A robot vacuum drives nose first onto a small charging dock, and this is the dock's visible cover. Zero is the parked robot's axis on the floor; the dock lies toward −x, within 160 wide, 120 deep and 100 high. The robot's underside is at z 10 out to radius 134 and rises to 20.7 at 144. Its bumper has a radius of 160 from z 18 up. Its caster roller, 18 wide, rolls in on the centre line to x −124. Two sprung contacts, 8 wide, must reach it at x −120, y ±36.5. Three infrared lamps, 8 apart at z 49, shine at it through a dark window 1.2 thick, z 37 to 88. Their board is 78 wide, at x −192, with its top edge at z 76. The base offers screws at (−197, ±48), z 76, and (−152, ±22), z 4.2. A cable leaves at one side. The robot may push with 7 N. Yearly: 100,000.

The robot's low belly shapes the foot. I make it a wedge, 14.6 mm high at the back and 2.6 in front, with a plateau at 12.2 that gives the contacts room underneath. Where the robot's flat underside ends, the plateau's slope passes about 0.6 mm below it, which is the tightest place.

The caster gets a bay 28 mm wide whose mouth opens by 10 mm to each side, so a crooked approach is steered to within 5 mm. Slots 9.2 wide let the contacts through.

Behind stands a rounded tower, 139 x 41 and 90.4 high, with its face 8 to 9 mm from the bumper. A rebate takes the window flush, and a 2 mm slit with a wider opening on each side splits the lamps' light into three beams.

It is one ABS moulding with 2.4 mm walls, 1.2 behind the window, open below, with bosses for four screws and ribs that hold the board. One slide forms the window's side. A 6 mm blend joins tower and foot.

CAD program (CadQuery, mm):

```python
"""Dock housing."""

from math import cos, radians, sin, tan
import cadquery as cq

WALL = 2.4
THIN = 2.0
DRAFT, TALL_DRAFT, SHUT_DRAFT = 1.0, 0.6, 3.0  # the last at edges where the mould's halves shut on each other
COVE = 1.0
PLAY = 0.2
BOSS_D = 6.0
PILOT_D = 2.3
SMALL_BOSS_D = 5.2
SMALL_PILOT_D = 1.7
GATE_STUB = 0.4
SIDES = (-1, 1)
RIB = 1.4
PAD_X = -120
PAD_Y = 36.5
BOARD_T = 1.6
DOCK_X, DOCK_W, DOCK_D, DOCK_TOP_Z = -189.5, 139, 41, 90.4
FOOT_X, FOOT_Y, FOOT_Z, FOOT_BLEND, DOCK_ROUND = (-210.8, -104), 71.5, 14.6, 6, 2.2  # the foot is a wedge, this high at its back
RAMP_END_Z, DOCK_Z = 2.6, 0.6
PLATEAU_X, PLATEAU_Y, PLATEAU_Z = -146, 46, 12.2  # over the contacts
DOCK_WINDOW_X, DOCK_WINDOW_Z, DOCK_WINDOW_T = -187, (37, 88), 1.2
DOCK_REBATE_Z = (DOCK_WINDOW_Z[0] - GATE_STUB, DOCK_WINDOW_Z[1])  # the lower seam has room for the stub of the window's gate
NOTCH_X, NOTCH_W, NOTCH_Z = -187.5, 8.7, 9.4
CASTER_BAY, FUNNEL = (-130, 14), (14, 10)  # the bay's end and half width; length and spread of its mouth
PLUG_BAY_Y = (-56, 15.6)
DOCK_TOWERS, DOCK_TOWER_Z = [(-197, s * 48) for s in SIDES], 76
RAMP_SCREWS, RAMP_HAT_Z = [(-152, s * 22) for s in SIDES], 4.2
DOCK_BOARD_X, DOCK_BOARD_Y, DOCK_BOARD_Z = -192.6, 39, (3, 76)
BEACON_PITCH, BEACON_Z, BEACON_SLIT, BEACON_Y, BAFFLE_H = 8, 49, 2, 22, 8  # three lamps: one shines through a slit, the others to their own sides
CONTACT_W = 8


def lean(height, angle=TALL_DRAFT):
    return height * tan(radians(angle))


def outline(points):
    """A polygon; a third number rounds that corner."""
    sketch = cq.Sketch().polygon([p[:2] for p in [*points, points[0]]])
    for x, y, r in (p for p in points if len(p) == 3):
        sketch = sketch.vertices(cq.selectors.NearestToPointSelector((x, y, 0))).fillet(r).reset()
    return sketch


def turned(profile, places):
    """Revolves a section of (radius, height) about an upright axis at each place."""
    body = cq.Workplane("XZ").polyline(profile).close().revolve(360, (0, 0, 0), (0, 1, 0))
    first, *others = [body.translate((x, y, 0)) for x, y in places]
    for other in others:
        first = first.union(other)
    return first


def posts(places, d, z0, z1, taper=DRAFT):
    """Round bosses of diameter d at z0, narrowing toward z1."""
    return turned([(0, z0), (d / 2, z0), (d / 2 - lean(abs(z1 - z0), taper), z1), (0, z1)], places)


def pilots(places, mouth, floor, d=PILOT_D):
    """Cored holes for thread-forming screws, drafted, with a lead-in."""
    lead, flare = 0.4 if floor > mouth else -0.4, lean(abs(floor - mouth) / 2)
    return turned([(0, mouth), (d / 2 + flare + 0.3, mouth), (d / 2 + flare, mouth + lead), (d / 2 - flare, floor), (0, floor)], places)


def tower(inset, z0, z1):
    """The dock's upright body, which narrows from z0 to its nominal size at z1."""
    grow = 2 * (lean(z1 - z0) - inset)
    return (
        cq.Workplane("XY", origin=(DOCK_X, 0, z0))
        .slot2D(DOCK_W + grow, DOCK_D + grow, 90)
        .extrude(z1 - z0, taper=TALL_DRAFT)
    )


def foot_plan(inset=0.0):
    """The caster's bay opens as a funnel, which brings the contacts in line."""
    (rear, front), half, bay_x, bay_y, (length, spread) = FOOT_X, FOOT_Y - inset, CASTER_BAY[0] - inset, CASTER_BAY[1] + inset, FUNNEL
    side = [(rear + inset, half, 17 - inset), (front - inset, half, 10 - inset), (front - inset, bay_y + spread - inset / 2, 5 - inset),
            (front - length - inset / 3, bay_y, 8 + inset), (bay_x, bay_y, 6 + inset)]
    return outline([(x, -y, r) for x, y, r in side] + side[::-1])


def wedge(corners, inset, half_width):
    """All that lies under a line, which ends at the foot's front."""
    (x0, z0), (x1, z1) = corners[-1], (FOOT_X[1], RAMP_END_Z)
    line = [*corners, (x1 + 2, z1 + 2 * (z1 - z0) / (x1 - x0))]
    section = [(x, z - inset) for x, z in line] + [(line[-1][0], -FOOT_Z), (line[0][0], -FOOT_Z)]
    return cq.Workplane("XZ").polyline(section).close().extrude(half_width, both=True)


def dock_form(inset):
    """Tower, blend, wedge and plateau, as far in from the outside as inset."""
    back = FOOT_X[0] - 15
    back_z = RAMP_END_Z + (FOOT_Z - RAMP_END_Z) * (FOOT_X[1] - back) / (FOOT_X[1] - FOOT_X[0])
    form = wedge([(back, back_z)], inset, FOOT_Y + 15).union(tower(inset, 0, DOCK_TOP_Z - inset))
    seam = [e for face in form.faces().vals() for w in face.innerWires() for e in w.Edges()]
    form = form.newObject(seam).fillet(FOOT_BLEND + inset)
    form = form.faces(">Z").edges().fillet(COVE if inset else DOCK_ROUND)

    plateau_end = FOOT_X[1] + 5
    plateau = wedge([(DOCK_X, PLATEAU_Z), (PLATEAU_X, PLATEAU_Z)], inset + 0.05, FOOT_Y).intersect(
        cq.Workplane("XY", origin=((DOCK_X + plateau_end) / 2, 0, 0))
        .rect(plateau_end - DOCK_X, 2 * (PLATEAU_Y - inset))
        .extrude(FOOT_Z, taper=5 * DRAFT)
    )
    foot = (
        cq.Workplane("XY", origin=(0, 0, DOCK_Z))
        .placeSketch(foot_plan(inset))
        .extrude(DOCK_TOP_Z + 1 - DOCK_Z, taper=TALL_DRAFT)
    )
    return form.union(plateau).intersect(foot)


def dock_window_zone(span):
    low, high = span
    return (
        cq.Workplane("XZ")
        .polyline([(DOCK_WINDOW_X, low + 0.3), (DOCK_X + 30, low), (DOCK_X + 30, high), (DOCK_WINDOW_X, high - 0.3)])
        .close()
        .extrude(DOCK_W, both=True)
        .edges("|Y").edges("<X")
        .fillet(4)
    )


def dock_window_shell(span):
    return (
        tower(-1, FOOT_Z, DOCK_TOP_Z)
        .cut(tower(DOCK_WINDOW_T, FOOT_Z, DOCK_TOP_Z))
        .intersect(dock_window_zone(span))
    )


def beacon_openings():
    height = 2 * (BAFFLE_H - 2)
    return (
        cq.Workplane("YZ", origin=(DOCK_X + 10, 0, 0))
        .pushPoints([(s * (BEACON_PITCH + BEACON_Y) / 2, BEACON_Z) for s in SIDES])
        .rect(BEACON_Y - BEACON_PITCH, height)
        .moveTo(0, BEACON_Z)
        .rect(BEACON_SLIT, height)
        .extrude(20)
        .edges("|X")
        .fillet(0.5)
    )


def archway(centre, r, y0, y1):
    """A notch through a wall of the dock, open below. Its flanks and ends lean, where the mould's halves shut on each other."""
    x, z = centre
    shoulder = r * cos(radians(SHUT_DRAFT)), r * sin(radians(SHUT_DRAFT))
    foot = shoulder[0] + lean(z + shoulder[1], SHUT_DRAFT)
    way = (
        cq.Workplane("XZ", origin=(0, y1, 0))
        .moveTo(x - foot, 0)
        .lineTo(x + foot, 0)
        .lineTo(x + shoulder[0], z + shoulder[1])
        .threePointArc((x, z + r), (x - shoulder[0], z + shoulder[1]))
        .close()
        .extrude(y1 - y0)
    )
    return way.intersect(
        cq.Workplane("XY", origin=(x, (y0 + y1) / 2, 0))
        .rect(4 * r, y1 - y0)
        .extrude(z + r + 1, taper=SHUT_DRAFT)
    )


def cable_notch():
    return archway((NOTCH_X, NOTCH_Z - NOTCH_W / 2), NOTCH_W / 2, -FOOT_Y - 1, PLUG_BAY_Y[0] + 3)


def dock_board_slot(z0, z1):
    grow = 2 * lean(z1 - z0, DRAFT)
    return (
        cq.Workplane("XY", origin=(DOCK_BOARD_X + BOARD_T / 2, 0, z0))
        .rect(BOARD_T + PLAY + grow, 2 * DOCK_BOARD_Y + PLAY + grow)
        .extrude(z1 - z0, taper=DRAFT)
    )


housing = (
    dock_form(0)
    .cut(dock_form(WALL))
    .cut(dock_window_shell(DOCK_REBATE_Z))
    .cut(beacon_openings())
    .cut(cable_notch())
)

# contact slots, bosses and the ribs that hold the board down
contact_slots = (
    cq.Workplane("XY")
    .pushPoints([(PAD_X - 1, s * PAD_Y) for s in SIDES])
    .rect(22, CONTACT_W + 1.2)
    .extrude(FOOT_Z)
    .edges("|Z")
    .fillet(0.6)
)
housing = (
    housing.cut(contact_slots)
    .union(posts(DOCK_TOWERS, BOSS_D, DOCK_TOWER_Z, DOCK_TOP_Z - 1, -DRAFT))
    .cut(pilots(DOCK_TOWERS, DOCK_TOWER_Z, DOCK_TOP_Z - 2))
    .union(posts(RAMP_SCREWS, SMALL_BOSS_D, RAMP_HAT_Z, PLATEAU_Z - 1.5, -DRAFT))
    .cut(pilots(RAMP_SCREWS, RAMP_HAT_Z, PLATEAU_Z - THIN, SMALL_PILOT_D))
)
ribs = (
    cq.Workplane(cq.Plane(origin=(DOCK_BOARD_X + BOARD_T / 2, 0, DOCK_TOP_Z - 1), xDir=(1, 0, 0), normal=(0, 0, -1)))
    .pushPoints([(0, s * 25) for s in SIDES])
    .rect(8, RIB)
    .pushPoints([(0, s * (DOCK_BOARD_Y + 1.3)) for s in SIDES])
    .rect(8, RIB + 0.4)
    .extrude(DOCK_TOP_Z - 1 - (DOCK_BOARD_Z[1] - 4), taper=DRAFT)
    .cut(dock_board_slot(DOCK_BOARD_Z[1] - 5, DOCK_BOARD_Z[1] + 0.1))
)

result = housing.union(ribs)
```
